- Shows the serial number of a current transformer at its joint, where the fitter looks when he opens it.
- Sits on the flat front of a brass clamp. From the clamp screw's axis, the flat reaches 11 mm up, 10.2 mm to one side and 9.5 to the other, where a bend begins.
- The screw's head and washer are 7 mm across, and are taken out and put back with a screwdriver.
- The joint beside it is wiped and oiled at each opening.
- One per product, 1500 a year.

Between the screw's head, 3.5 mm from its axis, and the top of the flat there are 7.5 mm. A label 6 mm high fits there, with 1.5 mm to share between the head and the edge. Its 18 mm of width stay on the 19.7 mm flat, off the bend, where a film would lift.

Self-adhesive polyester film, 0.1 mm thick, stands oil and wiping and takes print. It is die-cut, with 1.5 mm corner radii, since square corners are the first to peel when the joint is wiped.

The model, in CadQuery:

```python
"""Serial label, about the middle of its back, which sits 7.5 mm above the clamp screw's axis. Y is up, and the print faces +Z."""

import cadquery as cq

SERIAL_W = 18
SERIAL_H = 6
LABEL_T, LABEL_R = 0.1, 1.5

result = (
    cq.Workplane("XY")
    .rect(SERIAL_W, SERIAL_H)
    .extrude(LABEL_T)
    .edges("|Z")
    .fillet(LABEL_R)
)
```
